When somebody tugs at a centrifuge's locked lid, the lock's carrier takes 150 N upward through the hook's pivot. With x to the right, y up and z forward from that pivot on the carrier's front face, the pull acts at x −0.5, z 6.5, and two housing bosses face down at y 14, one at x −52, z −9 and one at x 18, z 11.5; a chamber wall of 107.4 mm radius at that height has its axis 112.5 mm behind. The carrier, 3,000 a year, also holds a solenoid, 39 mm tall, with its axis 13.1 mm from its mounting face, which must push up at x 36, z 6.5 and whose plunger drops to y −72, two microswitches on M2 screws with nuts at (−24.4, 3.4) and (−25.1, −40.4), and a 3 mm pin for the hook's spring at (7.9, −17), and it must lead spills that drip at x 0, z 0.5 to 12.5 away to the right.

Most of this part is a set of faces at odd angles, which suits folded sheet. It is laser-cut from 2 mm galvanised steel and bent, so it needs no tooling, and no paint against the drips.

Two ears, 18 mm wide, reach the bosses. The left one bends back and the right one forward, so the line between their screws passes within 0.5 mm of the pull and the plate is hardly twisted. The right ear takes 110 N (150 × 51.5 / 70) on a 12.5 mm lever. That gives 115 MPa in its 18 × 2 mm section, to be confirmed by a pull test.

The solenoid sits on a wing bent back by 18 degrees. On the flat plate its axis would lie at z 13.1, 6.6 mm in front of the point where it must push. A small ledge at the foot of the wing catches the falling plunger.

The lower edge folds up by 120 degrees into a gutter. It reaches past the drip's front edge and slopes 4 degrees down to the right.

The four holes for the microswitches' M2 screws are 2.2 mm wide. A screw can measure 1.98 mm, so 2.0 mm holes would leave only 0.02 mm for the laser's tolerance.

CAD program (build123d, mm):

```python
"""Lock plate."""

from build123d import *

LOCK = Pos(0, -112.5, 168) * Rot(90, 0, 0)
SHEET_T = 2
ARM_LOW = -6
LOCK_SCREWS, LOCK_EAR_Z, EAR_W = [(-52, -103.5), (18, -124)], 182, 18  # the lid's pull lies on the line between the screws
EAR_Y = LOCK_EAR_Z - LOCK.position.Z - 2 * SHEET_T
WING_X, WING_TOP, WING_LOW, WING_LEG, WING_ANGLE = 13, -11, -50, 34, 18
WING = Pos(WING_X, 0, -2 * SHEET_T) * Rot(0, WING_ANGLE, 0) * Pos(0, 0, 2 * SHEET_T)
SOLENOID_L = 39
PLUNGER_OUT = 26
SOLENOID_SCREWS = [(-10, 0), (10, 0)]
SOLENOID = Pos(18.6, ARM_LOW - 1 - SOLENOID_L / 2) * Rot(0, 0, -90)  # on the wing, its push pin under the hook's arm
REST_W, REST_X = 12, SOLENOID_L / 2 + PLUNGER_OUT - SHEET_T
REST = (SOLENOID * Pos(REST_X, 0), REST_W, 90, 15)  # the ledge that the plunger falls back on: place, width, angle, leg
GUTTER, GUTTER_W = Pos(-2, WING_LOW - 1) * Rot(0, 0, -94), 24  # catches the drips, and falls to the right
FOLDS = [*[(Pos(x, EAR_Y) * Rot(0, 0, 90), EAR_W, angle, leg) for (x, _), angle, leg in zip(LOCK_SCREWS, (-90, 90), (9, 13.5))],
         (Pos(WING_X, (WING_TOP + WING_LOW) / 2), WING_TOP - WING_LOW, -WING_ANGLE, WING_LEG), (GUTTER, GUTTER_W, 120, 17)]
SPRING_PIN = (7.9, -17)
SWITCH_T = 6.4
SWITCH_HOLES = [(-4.75, 0), (4.75, 0)]
LEVER_UP = Rot(0, 0, -90) * Rot(0, 180, 0)
LID_SWITCH, HOOK_SWITCH = Pos(-24.4, 3.4, SWITCH_T / 2), Pos(-25.1, -40.4, SWITCH_T / 2) * LEVER_UP
FLIP = Rot(180, 0, 0)
CUT = Mode.SUBTRACT


def outline(*corners):
    """A face through corners (x, y) or (x, y, radius)."""
    with BuildSketch() as sketch:
        add(Face(Wire.make_polygon([c[:2] for c in corners])))
        for x, y, radius in (c for c in corners if len(c) == 3):
            fillet(sketch.vertices().sort_by_distance((x, y, 0))[0], radius)
    return sketch.face()


def flange(width, t, angle, leg):
    """A sheet that leaves x = 0 along +x and bends up, with an inside radius of one thickness."""
    edge, axis = Face.make_rect(width, t, Plane.YZ.shift_origin((0, 0, t / 2))), Axis((0, 0, 2 * t), (0, -1, 0))
    return Solid.revolve(edge, angle, axis) + Solid.extrude(edge, (leg, 0, 0)).rotate(axis, angle)


def fold(place, width, angle, leg):
    """A flange of a sheet that lies under z = 0; a negative angle bends it down."""
    return place * (Pos(0, 0, -SHEET_T) if angle > 0 else FLIP) * flange(width, SHEET_T, abs(angle), leg)


def lock_plate_face():
    left, right = LOCK_SCREWS[0][0] - EAR_W / 2, LOCK_SCREWS[1][0] + EAR_W / 2
    high, low = spots(GUTTER, [(0, -GUTTER_W / 2), (0, GUTTER_W / 2)])
    gutter = [high, low, (low[0], WING_LOW)]
    with BuildSketch() as face:
        add(outline((left, EAR_Y), (left, -4, 6), (-31, WING_LOW, 4), *gutter, (WING_X, WING_LOW), (WING_X, WING_TOP), (WING_X - 2, WING_TOP, 0.9), (WING_X - 2, WING_TOP + 2, 0.9), (WING_X, WING_TOP + 2),
                    (right, 0, 3), (right, EAR_Y), (right - EAR_W, EAR_Y), (right - EAR_W, EAR_Y - 2, 1), (left + EAR_W, EAR_Y - 2, 1), (left + EAR_W, EAR_Y)))
        Circle(1.6, mode=CUT)
    return face.face()


def wing_strap():
    return SOLENOID * Pos(REST_X / 2, 0) * Face.make_rect(REST_X, REST_W)


def spots(frame, points):
    return [tuple((frame * Pos(p)).position)[:2] for p in points]


with BuildPart() as plate:
    extrude(lock_plate_face(), SHEET_T, (0, 0, -1))
    add([fold(*flap) for flap in FOLDS])
    extrude(WING * wing_strap(), -SHEET_T)
    add(WING * fold(*REST))
    with Locations([LOCK.inverse() * Pos(x, y, LOCK_EAR_Z) for x, y in LOCK_SCREWS] + [WING * SOLENOID * Pos(p) for p in SOLENOID_SCREWS]):
        Cylinder(1.7, 3 * SHEET_T, mode=CUT)
    with Locations(LID_SWITCH, HOOK_SWITCH), Locations(SWITCH_HOLES):
        Cylinder(1.1, 2 * SWITCH_T, mode=CUT)  # clears M2
    with Locations(SPRING_PIN):
        Cylinder(1.5, 2 * SHEET_T, mode=CUT)

result = plate.part
```
